Design the lower arm of a 120 kg palletizing robot: the link from shoulder to elbow. 400 a year.

Heights count from the shoulder axis, sideways sizes from the mid-plane.

- Right: a reducer's output face at 120 mm, with a 280 mm register and twelve M16 on a 230 mm circle. Peak torque 11 kN m. Its grease drains through the arm, from ways on a 160 mm circle.
- Left: a crank turns on the same axis. Its hub is 324 mm across, and its beam runs backward from 3 mm right of the mid-plane. A sleeve of about 160 mm, 26 mm long, holds their common bearing and opens at 16 mm right.
- Elbow axis at 1,100 mm. A housing 292 mm wide swings there on two 70 mm pins, each with a flange on six M10 (112 mm circle).
- Swivelling adds about 2 kN sideways and 2.7 kN m of torsion, reversing.
- The shoulder's cheeks stand 276 mm apart; further up, balancers leave 460 mm between them, up to 95 mm from the elbow axis.
- A cable harness must pass from foot to elbow.
- Stops: at full forward lean, a rubber buffer on the turret, which carries the shoulder, meets the arm's front on the mid-plane. With the forearm raised, the housing's tail, about 245 mm wide, meets a 40 mm high buffer on the arm's back, at 770 mm and 62 mm right. With the forearm folded down, two buffers on the crank meet the back at about 680 mm, 100 mm to each side.

The torsion reverses in every swing, so the arm should be a closed box. A sand casting in ductile iron gives one with cored walls of roughly 9 to 12 mm, and stands repeated load better than grey iron.

The foot is 266 mm wide to enter the cheeks, and the box widens upward into a fork. The fork's inner faces are 312 mm apart, 10 mm clear of the housing on each side. Its legs are 76 mm thick at the pins, which gives each pin a long seat.

The crank needs a deep recess on the left of the foot. Left open, it would cut the box, so walls of 11 to 12 mm close the box behind it, with an 8 mm radius in the corner. The harness enters through a 78 mm wide window in the back and leaves between the fork's legs.

The reducer's register, the sleeve's bore and the elbow bores are milled after casting. The threads for the drain and the cable clip are added in a jig.

The part in CadQuery (millimetres):

```python
"""Lower arm."""

import math
import cadquery as cq

ARM_LENGTH = 1100
DRAFT = 1.2
LEAD_IN = 1  # the chamfer at the mouth of a milled seat or spigot
PROBE_D, END_CAP = 32, (40, 7)  # a bore on a joint's axis, cut with the first side's seat, for the probe and the setting gauge, and the cap that shuts it
GAUGE = 10  # a gauge pin or key of this size goes across each axis at its zero, to master the encoder
PITCH = {10: 1.5, 16: 2}
TAP_DRILL = {10: 8.5, 16: 14}
SHOULDER_CARRIER_RING = (230, 12)  # circle, count
ELBOW_PIN_RING = (112, 6)
SHOULDER_WAYS = 160
CHANNEL = (12, 3)
SHOULDER_DRAIN_Y = 100
SHOULDER_DRAIN_DIP = 30
OUTPUT_Y = 120
SHOULDER_CARRIER_D = 280
FOOT_R = 200
FOOT_IN = -16
HUB_R = 162
GAUGE_R, GAUGE_LEAN = 212, 45  # the gauge hole's radius, and the lean at which the arm's encoder is mastered
FORK_IN, FORK_OUT, FORK_R, FORK_ROOT = 156, 232, 90, 935
CRANK_BEARING = (100, 150, 24)
ARM_SLEEVE_D = 160  # the crank bearing's sleeve in the arm's foot
FLOAT = 2  # room behind the outer ring of a bearing that must not locate
X, Y, Z = cq.Vector(1, 0, 0), cq.Vector(0, 1, 0), cq.Vector(0, 0, 1)


def polar(radius, angle):
    return radius * math.cos(math.radians(angle)), radius * math.sin(math.radians(angle))


def spots(ring, y, height=0):
    """The places of a screw ring about a y axis; it straddles the x direction."""
    circle, count = ring
    places = [polar(circle / 2, (180 + 360 * k) / count) for k in range(count)]
    return [(u, y, height + v) for u, v in places]


def outline(workplane, corners):
    """A closed wire with straight sides through corners (u, v) or (u, v, radius)."""
    rounds = []
    for before, here, after in zip(corners[-1:] + corners[:-1], corners, corners[1:] + corners[:1]):
        tip, radius = cq.Vector(*here[:2]), here[2] if len(here) > 2 else 0
        if not radius:
            rounds.append([tip])
            continue
        a = (cq.Vector(*before[:2]) - tip).normalized()
        b = (cq.Vector(*after[:2]) - tip).normalized()
        half = a.getAngle(b) / 2
        reach = radius / math.tan(half)
        middle = tip + (a + b).normalized() * (radius * (1 / math.sin(half) - 1))
        rounds.append([tip + a * reach, middle, tip + b * reach])
    drawing = workplane.moveTo(rounds[0][0].x, rounds[0][0].y)
    for k, points in enumerate(rounds):
        if k:
            drawing = drawing.lineTo(points[0].x, points[0].y)
        if len(points) > 1:
            drawing = drawing.threePointArc(points[1], points[2])
    return drawing.close()


def oblong(u0, u1, v0, v1, radius=0):
    return [(u0, v0, radius), (u1, v0, radius), (u1, v1, radius), (u0, v1, radius)]


def prism(corners, low, high, plane="XY"):
    return outline(cq.Workplane(plane).workplane(offset=low), corners).extrude(high - low)


def spun(corners, at=(0, 0, 0), axis=Z):
    """A body of revolution from corners (radius, height) or (radius, height, rounding)."""
    out = Z if abs(axis.x) > 0.99 else (X - axis * axis.x).normalized()
    plane = cq.Plane(cq.Vector(at), out, out.cross(axis))
    return outline(cq.Workplane(plane), corners).revolve(360, (0, 0, 0), (0, 1, 0))


def boss(at, axis, d, high):
    """A round boss with draft."""
    return spun([(0, 0), (d / 2, 0), (d / 2 - high * math.tan(math.radians(DRAFT)), high), (0, high)], at, axis)


def rod(at, axis, d, long):
    return cq.Workplane(obj=cq.Solid.makeCylinder(d / 2, long, cq.Vector(at), axis))


def flowing(rows, section, count=18):
    """A loft through rows of sizes, taken at even steps on curves that never overshoot them."""
    rates = [[(v - u) / (b[0] - a[0]) for u, v in zip(a, b)] for a, b in zip(rows, rows[1:])]
    slopes = [rates[0], *([2 * p * q / (p + q) if p * q > 0 else 0 for p, q in zip(a, b)] for a, b in zip(rates, rates[1:])), rates[-1]]
    wires = []
    for step in range(count):
        s = rows[0][0] + (rows[-1][0] - rows[0][0]) * step / (count - 1)
        k = max(i for i in range(len(rows) - 1) if rows[i][0] <= s)
        h = rows[k + 1][0] - rows[k][0]
        t = (s - rows[k][0]) / h
        row = [(1 + 2 * t) * (1 - t) ** 2 * a + t * (1 - t) ** 2 * h * p + t * t * (3 - 2 * t) * b + t * t * (t - 1) * h * q
               for a, b, p, q in zip(rows[k], rows[k + 1], slopes[k], slopes[k + 1])]
        wires.append(section(*row).val())
    return cq.Workplane(obj=cq.Solid.makeLoft(wires))


def drafted_box(u0, u1, v0, v1, r0, r1):
    """A rounded section that is widest in v at u = 0, the parting; r0 rounds its corners at u0, r1 those at u1."""
    a, b = (abs(u) * math.tan(math.radians(DRAFT + 0.3)) for u in (u0, u1))
    return [(0, v0), (u1, v0 + b, r1), (u1, v1 - b, r1), (0, v1), (u0, v1 - a, r0), (u0, v0 + a, r0)]


def seat(at, up, d, high, mouth):
    """A round pocket; mouth: the height of its lead-in."""
    r = d / 2
    lead_in = spun([(r - 1, mouth - LEAD_IN - 1), (r + LEAD_IN + 2.5, mouth + 2.5), (r - 1, mouth + 2.5)], at, up)
    return rod(at, up, d, high).union(lead_in)


def holes(places, up, corners):
    return cq.Workplane(obj=cq.Compound.makeCompound([spun(corners, place, up).val() for place in places]))


def through(places, up, d, deep, over=0.5):
    return holes(places, up, [(0, over), (d / 2, over), (d / 2, -deep), (0, -deep)])


def stepped(places, up, d, deep, core_d, drilled):
    """A tapped or reamed hole, with the drill's point below it."""
    r, core = d / 2, core_d / 2
    return holes(places, up, [(0, 0.5), (r, 0.5), (r, -deep), (core, -deep), (core, -drilled),
                              (0, -drilled - core * math.tan(math.radians(20)))])


def tapped(places, up, m, deep):
    return stepped(places, up, m, deep, TAP_DRILL[m], deep + 2 * PITCH[m])


def drain(centre, out, radius, circle, m):
    """The plug's thread, and the passage from it to the channel."""
    core, deep = TAP_DRILL[m] / 2, radius - circle / 2 + 3
    return holes([cq.Vector(centre) + out * radius], out,
                 [(0, 0.5), (m / 2, 0.5), (m / 2, -m - 5), (core, -m - 5), (core, -deep), (0, -deep - 0.6 * core)])


ARM_ROWS = [  # height, back, front, half width, rounding of the front edges
    (-215, -210, 210, 133, 14), (0, -206, 204, 133, 14), (120, -165, 200, 133, 18), (280, -70, 204, 133, 32), (340, -30, 208, 137, 42),
    (470, 16, 216, 188, 62), (650, 26, 218, 206, 62), (880, 14, 196, 219, 48), (1000, -56, 150, 224, 30), (1100, -96, 100, 227, 16), (1200, -98, 98, 227, 14)]
ARM_WALL, ARM_PARTING, ARM_BACK_R = 9, 60, 24
ARM_BOSS_FLOOR, FOOT_FLOOR, FEED_RIB_Z, FEED_RIB_WIDE = 13, 102, 20, 50
ARM_BUFFER = (6, -62, 770)
FORK_RELIEF = [(-150, 865), (10, 865), (64, 952), (-150, 952)]  # room for the elbow housing's tail, with the buffer at ARM_BUFFER squeezed
CRANK_RELIEF = [(36, 17), (-135, 470), (-300, 470), (-300, -300), (260, -300), (260, -70), (100, -70)]
CRANK_RELIEF_WALL, CRANK_RELIEF_R = 12, 8  # walls behind the crank's room keep the box closed against torsion
ARM_WINDOW = oblong(-108, -30, 262, 398, 24)  # the harness enters the arm's back here
DRAIN_OUT = cq.Vector(math.cos(math.radians(SHOULDER_DRAIN_DIP)), 0, -math.sin(math.radians(SHOULDER_DRAIN_DIP)))
ARM_CLIP, ARM_CLIP_UP = (-117, -42, 218), cq.Vector(-5, 0, 3).normalized()
ARM_BACK_HOLES = [(24.5, 135, 600), (17.5, 135, 490), (15.5, 55, 470), (15.5, -55, 470)]  # for the user's equipment
ARM_OUTLET, OUTLET_SCREWS = (92, 0), ((0, -72), (0, 72))


def arm_section(z, back, front, half, radius):
    return outline(cq.Workplane("XY", origin=(ARM_PARTING, 0, z)),
                   drafted_box(back - ARM_PARTING, front - ARM_PARTING, -half, half, min(radius, ARM_BACK_R), radius))


def arm_room_section(z, back, front, half, radius):
    """Each corner follows the rounding outside it, so that the wall stays even."""
    rear, fore, side = (back + ARM_WALL + 2, min(radius, ARM_BACK_R) - 7), (front - ARM_WALL, radius - 7), half - ARM_WALL - 3
    return outline(cq.Workplane("XY", origin=(0, 0, z)),
                   [(x, y, r) for (x, r), y in ((rear, -side), (fore, -side), (fore, side), (rear, side))])


def lower_arm_body():
    # the round foot and the round tips of the fork
    tip = polar(FORK_R, 28)
    flanks = cq.Wire.makePolygon([cq.Vector(*p) for p in (
        (0, -FOOT_R), (ARM_PARTING, -FOOT_R - 2), polar(FOOT_R, -55), polar(FOOT_R, -8), (330, 670), (tip[0], tip[1] + ARM_LENGTH),
        (-FORK_R, ARM_LENGTH), (-260, 600), (-FOOT_R, 0))], close=True)
    profile = cq.Sketch().circle(FOOT_R).push([(0, ARM_LENGTH)]).circle(FORK_R).reset().face(flanks).clean()
    body = flowing(ARM_ROWS, arm_section, 26).intersect(
        cq.Workplane("XZ", origin=(0, 300, 0)).placeSketch(profile).extrude(600))
    # the lug that meets the turret's buffer
    root = outline(cq.Workplane("YZ", origin=(185, 0, 205)), oblong(-62, 62, -85, 85, 30)).val()
    crown = outline(cq.Workplane("YZ", origin=(238, 0, 195)), oblong(-35, 35, -45, 45, 18)).val()
    body = body.union(cq.Workplane(obj=cq.Solid.makeLoft([root, crown])))
    for side in (1, -1):
        body = body.union(spun([(0, 200), (80, 200), (78, FORK_OUT + 2), (0, FORK_OUT + 5)], (0, 0, ARM_LENGTH), Y * side))
    body = body.union(spun([(0, -20), (34, -20), (14, 0), (0, 0)], ARM_CLIP, ARM_CLIP_UP))
    return body.union(boss((ARM_BUFFER[0] + 24, *ARM_BUFFER[1:]), X * -1, 60, 27))


def fork_gap():
    gap = prism([(-FORK_IN, FORK_ROOT, 70), (FORK_IN, FORK_ROOT, 70), (FORK_IN, 1250), (-FORK_IN, 1250)], -150, 250, "YZ")
    return gap.union(prism(FORK_RELIEF, -128, 128, "XZ"))


def lower_arm_rooms():
    crank = prism(CRANK_RELIEF, -200, -FOOT_IN - 3, "XZ")
    crank = crank.edges(cq.selectors.NearestToPointSelector(ARM_CLIP)).fillet(CRANK_RELIEF_R)
    hollow = (
        flowing(ARM_ROWS, arm_room_section, 26)
        .intersect(prism([(-150, 162), (0, 162), (150, 120), (250, 60), (250, 1030), (60, 1030), (20, 1012), (-150, 1012)], -250, 250, "XZ"))
        .cut(rod((0, -250, 0), Y, 2 * FOOT_R, 500))
        .cut(prism([(-FORK_IN - 12, FORK_ROOT - 13, 82), (FORK_IN + 12, FORK_ROOT - 13, 82), (FORK_IN + 12, 1250), (-FORK_IN - 12, 1250)], -160, 260, "YZ"))
        .cut(prism([(-150, 853), (17, 853), (78, 952), (-150, 952)], -140, 140, "XZ"))
        .cut(crank.translate((CRANK_RELIEF_WALL, -CRANK_RELIEF_WALL, 0)))
        .union(prism(oblong(ARM_OUTLET[0] - 28, ARM_OUTLET[0] + 28, -60, 60, 24), 890, 960))  # cable ways
        .union(prism(ARM_WINDOW, -160, 40, "YZ"))
        .union(spun([(0, ARM_BOSS_FLOOR), (18, ARM_BOSS_FLOOR, 5), (21, 40), (0, 40)], ARM_BUFFER, X))  # the buffer's boss is cored out from inside
        .union(fork_gap())
        .union(rod((0, -270, ARM_LENGTH), Y, 62, 540))
    )
    crank = (
        crank
        .union(rod((0, FOOT_IN + 3, 0), Y, 2 * HUB_R + 20, 213))
        .union(spun([(0, 0), (0, 104), (66, 104, 8), (66, 39), (77, 39), (77, 5), (92, 5), (94, 80, 12), (140, 80, 10),
                     (149, FOOT_FLOOR, 10), (178, FOOT_FLOOR, 10), (180, 0)], (0, 0, 0), Y * -1))
        .cut(rod(DRAIN_OUT * 130 - Y * SHOULDER_DRAIN_Y, DRAIN_OUT, 36, 60))  # the rib that holds the drain
        .cut(prism(oblong(125, 190, FEED_RIB_Z - FEED_RIB_WIDE / 2, FEED_RIB_Z + FEED_RIB_WIDE / 2), 80, OUTPUT_Y, "XZ"))  # and the one that feeds the screw ring from its riser
    )
    return [hollow, crank]


def lower_arm_cuts():
    back, left = X * -1, Y * -1
    gauge_x, gauge_z = polar(GAUGE_R, GAUGE_LEAN)
    output = cq.Vector(0, -OUTPUT_Y, 0)
    step = END_CAP[1] + 1
    ways = (SHOULDER_WAYS - CHANNEL[0]) / 2
    cuts = [
        seat(output, left, SHOULDER_CARRIER_D, 14, 11),
        stepped([(gauge_x, -ARM_ROWS[0][3], gauge_z)], left, GAUGE, 14, GAUGE - 0.3, 16),
        tapped(spots(SHOULDER_CARRIER_RING, -OUTPUT_Y), left, 16, 30),
        # the probe's bore through the floor of the carrier's seat, with a step for its cap
        seat(output + Y * step, left, END_CAP[0], step + 1, step),
        rod(output + Y * 17, left, PROBE_D, 18 - step),
        # a ring channel under the carrier's grease ways, and the hole that leads from it to the drain
        spun(oblong(ways, ways + CHANNEL[0], -CHANNEL[1], 1), output, left),
        through([output + DRAIN_OUT * (SHOULDER_WAYS / 2)], left, CHANNEL[0] - 2, OUTPUT_Y - SHOULDER_DRAIN_Y, 6),
        rod((0, FOOT_IN, 0), Y, 210, 4),
        seat((0, FOOT_IN - CRANK_BEARING[2] - FLOAT, 0), Y, ARM_SLEEVE_D, 27, 26),
    ]
    for side in (1, -1):
        cuts += [
            rod((0, side * FORK_OUT, ARM_LENGTH), Y * side, 164, 6),
            seat((0, side * (FORK_IN - 1), ARM_LENGTH), Y * side, 70, 78, 77),
            tapped(spots(ELBOW_PIN_RING, side * FORK_OUT, ARM_LENGTH), Y * side, 10, 26),
        ]
    return cuts + [
        rod(ARM_BUFFER, back, 62, 4),
        through([ARM_BUFFER], back, 10, ARM_BOSS_FLOOR),
        through([(ARM_OUTLET[0] + u, ARM_OUTLET[1] + v, FORK_ROOT) for u, v in OUTLET_SCREWS], Z, 6, 13),
        through([ARM_CLIP], ARM_CLIP_UP, 6, 22),
        through(ARM_BACK_HOLES, back, 10, 14),
        drain((0, -SHOULDER_DRAIN_Y, 0), DRAIN_OUT, FOOT_R, SHOULDER_WAYS, 16),
    ]


piece = lower_arm_body()
for room in lower_arm_rooms():
    piece = piece.cut(room)
for cut in lower_arm_cuts():
    piece = piece.cut(cut)

result = piece
```
